All cables of a robot arm plug in at one panel on the back of its base. Datum: the centre of the base's opening, seen from outside, u to the right and v up. The opening is 416 × 178. Around it are M6 threads at (±224, ±104), (0, ±104) and (±224, 0), on a face 475 wide and 240 high, with a gasket between.

It carries:
- three power housings: cut-out 35 × 112, flange 43 × 140, M4 at ±16, ±65
- two signal housings: 24 × 72, flange 30 × 98, M4 at ±9, ±43
- a round socket: Ø40, flange 51 square, M4 at ±19.85
- two G 3/8 air unions, 22 over flats
- an M6 earth stud
- behind it, a battery pack 60 × 36 with M4 ears 74 apart, and a 90 × 56 board on four Ø4.2 standoffs at ±40, ±23.

Expect oil mist and daily tugs on the cables. We need 120 a year.

Everything has to fit inside 416 × 178, so the layout comes first. The three power housings stand side by side on the right at a pitch of 62, which leaves 19 mm between flanges for the fingers. The two signal housings stand in the middle, with the round socket above them and the air unions to its left. The lower left is then free for the battery and its board, which hang behind the plate.

The panel is 4 mm S235, laser-cut and painted, 470 × 232. It overlaps the opening by 27 mm all round, which gives the gasket its land and the eight M6 screws their place.

The plate's thickness is chosen for its threads. M4 tapped straight into 4 mm has 5.7 turns, so all 26 M4 screws do without nuts, and a fitter can change a socket from outside. Standoffs and earth stud are pressed into reamed holes.

The part in FreeCAD (millimetres):

```python
"""Connector panel."""

import FreeCAD as App
import Part
from FreeCAD import Vector

HEADROOM = 9  # every cut starts this far above its face


def corners(x, y, centre=(0, 0)):
    return [(centre[0] + i * x, centre[1] + j * y) for i, j in ((1, 1), (-1, 1), (-1, -1), (1, -1))]


PANEL_SIZE = (470, 232)
PANEL_T = 4
PANEL_BOLTS = [*corners(224, 104), (0, 104), (0, -104), (224, 0), (-224, 0)]
PANEL_BOLT_CLEAR = 6.6  # M6
# Sockets: window, screws, places
POWER_SOCKET = ((35, 112), (16, 65), [(58, -16), (120, -16), (182, -16)])
SIGNAL_SOCKET = ((24, 72), (9, 43), [(-48, -28), (2, -28)])
USER_HOLE = 40
USER_SCREWS = 19.85
BASE_USER_AT = (-35, 58)
BASE_AIR_AT = [(-95, 58), (-145, 58)]
AIR_HOLE = 17.2
EARTH_AT, EARTH_STUD = (58, 66), 6
SOCKET_BOLTS = [p for window, screws, places in (POWER_SOCKET, SIGNAL_SOCKET) for at in places for p in corners(*screws, at)]
SOCKET_BOLTS += corners(USER_SCREWS, USER_SCREWS, BASE_USER_AT)
BOARD_AT = (-140, -50)
BOARD_HOLES = corners(40, 23, BOARD_AT)
STANDOFF = 4.2
BATTERY_AT = (-140, 12)
BATTERY_BOLTS = [(BATTERY_AT[0] + s * 37, BATTERY_AT[1]) for s in (1, -1)]
TAPPED = 4  # M4, for the sockets and the battery


def centred(size, radius, start, height, centre=(0, 0)):
    """A block with rounded upright edges."""
    corner = Vector(centre[0] - size[0] / 2, centre[1] - size[1] / 2, start)
    block = Part.makeBox(size[0], size[1], height, corner)
    upright = [e for e in block.Edges if e.BoundBox.ZLength > height / 2]
    return block.makeFillet(radius, upright)


through = PANEL_T + 2 * HEADROOM

windows = [centred(window, 2, -HEADROOM, through, at)
           for window, screws, places in (POWER_SOCKET, SIGNAL_SOCKET) for at in places]

holes = [
    (USER_HOLE, [BASE_USER_AT]),
    (AIR_HOLE, BASE_AIR_AT),
    (PANEL_BOLT_CLEAR, PANEL_BOLTS),
    (TAPPED, SOCKET_BOLTS + BATTERY_BOLTS),
    (EARTH_STUD, [EARTH_AT]),
    (STANDOFF, BOARD_HOLES),
]
drills = [Part.makeCylinder(d / 2, through, Vector(x, y, -HEADROOM)) for d, points in holes for x, y in points]

piece = centred(PANEL_SIZE, 8, 0, PANEL_T)
result = piece.cut(Part.makeCompound(windows + drills))
Part.show(result)
```
